On the hump between a scooter rider's feet runs a dark strip that shows the status lamps and holds the power button. It should look black until a lamp lights.

It lies on a plastic ridge. Measure from the point where the ridge's straight part ends: below it the ridge is straight, above it the ridge bends back over a 43 mm radius through 68° and then runs level. Its face is flat from side to side over a width of about 24 mm at 70 mm below the point, 20 mm at the point and 20 to 22 mm over the crown; beyond that it rounds away. The ridge is open behind the strip, 18 mm wide at the top and 19 mm at the lower end, from 82 mm below that point to 3 mm above it.

The lamp board measures 60 × 16 mm and has two 2.4 mm holes, 50 mm apart along the strip. Its middle is 47.5 mm below the point and its face 4.7 mm under the ridge's surface. The push button has a 12 mm thread and a 14 mm head, and sits 8 mm below the point. Workshops must be able to take the strip off. Shoes scrape it, and rain runs over it. Yearly need: 30,000.

Tinted polycarbonate hides the board yet passes the lamps' light, and it doesn't crack when a shoe knocks it. Bare, it scratches easily, so its front gets a clear hard coat, about 0.01 mm thick, which changes no size. The back stays bare for the tape. The strip is a 1.9 mm band, moulded to the ridge's own curve so that it isn't sprung into place. It leaves 0.1 mm beneath for thin double-sided tape, which peels for service and needs no screws in the visible face.

It is about 23 mm wide along the opening, so it covers that, with roughly 2 mm to stick on at each side lower down. Toward the opening's upper end the ridge's flat face narrows to 20 mm. A flat back would have only about 1 mm to stick on there, too little to keep rain out reliably. From about 35 mm below the point the backs of the strip's edges therefore follow the ridge's rounding, up to 1.3 mm down, and leave about 0.1 mm for the tape there too. At the point the rounding slopes at about 39° and adds 1.8 mm of tape, which makes 2.8 mm at each side.

Over the crown a strip of 23 mm would overhang the flat face by up to 1.6 mm, with a gap beneath that shoes can catch. There is no opening to cover there, so between 4 and 8 mm above the point the strip narrows to about 19 mm, and from there on it lies within the flat face. It runs 96 mm down the straight part, past the opening's lower end, and over the whole crown with a 6 mm level tail.

Two 5 mm posts on the back reach the lamp board and set its depth. Each has a 1.8 mm pilot for a small tapping screw. The pilots stop about 1.1 mm short of the front, so nothing shows there. A 12.2 mm hole takes the button. Board and button are thus mounted on the strip first, and all three come off together.

The part in build123d (millimetres):

```python
"""Panel strip. The origin lies on the ridge's surface, at the point where its straight part ends; x runs up the straight part and z out of it."""

import math
from build123d import *

DRAFT = 2
FACET_LEAN = 22
FACET_R = 43
FACET_LONG = 96
STRIP_WIDE = 23  # along the opening
CROWN_WIDE = 19  # within the ridge's flat face
NARROWING = (4, 8)  # from x, to x: just above the opening
# The ridge's rounded flanks with the tape on them: x, half the width at z = 0, and what each mm of depth adds to that
FLANKS = [(-42, 11.8, 1.6), (-18, 11.1, 1.45), (-8, 10.9, 1.3), (0, 10.4, 1.25), (3, 10, 1.25), (6, 9.4, 1.3), (10, 8.2, 1.55)]
STRIP_T = 2  # above the ridge; the clear hard coat on the front adds only about 0.01
STRIP_TAIL = 6
BUTTON_X = -8
DISPLAY_X = -47.5
DISPLAY_PITCH = 50
DISPLAY_Z = -4.7
SIDE, FRONT = Plane.XZ, Plane.YZ


def outline(*corners):
    """A flat face through (u, v) or (u, v, corner radius)."""
    with BuildSketch() as flat:
        with BuildLine():
            Polyline(*[c[:2] for c in corners], close=True)
        make_face()
        for u, v, r in (c for c in corners if len(c) > 2):
            fillet(flat.vertices().sort_by_distance((u, v, 0))[0], r)
    return flat.face()


def drafted(face, start, end, draft=DRAFT, on=Plane.XY):
    """The face drawn from height start, where it has its size, to end, narrowing by draft."""
    solid = Solid.extrude(Pos(0, 0, start) * face, (0, 0, end - start))
    if draft:
        solid = solid.draft([side for side in solid.faces() if abs(side.normal_at().Z) < 0.5], Plane((0, 0, start), z_dir=(0, 0, end - start)), draft)
    return on.location * solid


def prism(face, start, end, on=Plane.XY):
    return drafted(face, start, end, 0, on)


def peg(d, start, end, at=(0, 0), draft=DRAFT, on=Plane.XY):
    """A boss or cored hole, d across at start, narrowing by draft toward end."""
    base, high = Plane(on.from_local_coords((*at, start)), on.x_dir, on.z_dir * math.copysign(1, end - start)), abs(end - start)
    return Solid.make_cone(d / 2, d / 2 - high * math.tan(math.radians(draft)), high, base) if draft else Solid.make_cylinder(d / 2, high, base)


def rod(d, start, end, at=(0, 0), on=Plane.XY):
    return peg(d, start, end, at, 0, on)


DISPLAY_HOLES = [(way * DISPLAY_PITCH / 2, 0) for way in (1, -1)]


def ridge(out, low, rear):
    """The ridge's side view, out above it, in the strip's own (x, z): straight from low, over the crown, and level on for rear."""
    turn = math.radians(90 - FACET_LEAN)
    on_crown = lambda a: Vector((FACET_R + out) * math.sin(a), (FACET_R + out) * math.cos(a) - FACET_R)
    return [Edge.make_line((low, out), (0, out)), Edge.make_three_point_arc(*[on_crown(turn * k / 2) for k in range(3)]),
            Edge.make_line(on_crown(turn), on_crown(turn) + Vector(math.cos(turn), -math.sin(turn)) * rear)]


outer, inner = ridge(STRIP_T, -FACET_LONG, STRIP_TAIL), ridge(0.1, -FACET_LONG - 0.1, STRIP_TAIL)
band = Face(Wire([*outer, *inner, Edge.make_line(outer[0] @ 0, inner[0] @ 0), Edge.make_line(outer[2] @ 1, inner[2] @ 1)]))
flanks = Solid.make_loft([FRONT.offset(x) * outline((more - half, 1), (-half - 3 * more, -3), (half + 3 * more, -3), (half - more, 1)).outer_wire() for x, half, more in FLANKS], ruled=True)
wide, narrow = STRIP_WIDE / 2 + 0.4, CROWN_WIDE / 2 + 0.4
edge = [(-130, wide), (NARROWING[0], wide), (NARROWING[1], narrow), (70, narrow)]
with BuildPart() as strip:
    add(prism(outline((-40, -2), (9, -2), (9, 0.5), (-40, 0.5)), -20, 20, SIDE))
    add(flanks, mode=Mode.SUBTRACT)  # leaves the lips that follow the ridge's rounding
    add(prism(band, -20, 20, SIDE))
    add(drafted(outline(*[(x, -side * y) for side in (1, -1) for x, y in edge[::side]]), -40, 5, 0.7), mode=Mode.INTERSECT)
    posts = [(DISPLAY_X + x, y) for x, y in DISPLAY_HOLES]
    add([peg(5, 1, DISPLAY_Z, at, 1) for at in posts])
    add([peg(1.8, DISPLAY_Z, 0.9, at, 0.5) for at in posts] + [rod(12.2, -2, 4, (BUTTON_X, 0))], mode=Mode.SUBTRACT)

result = strip.part
```
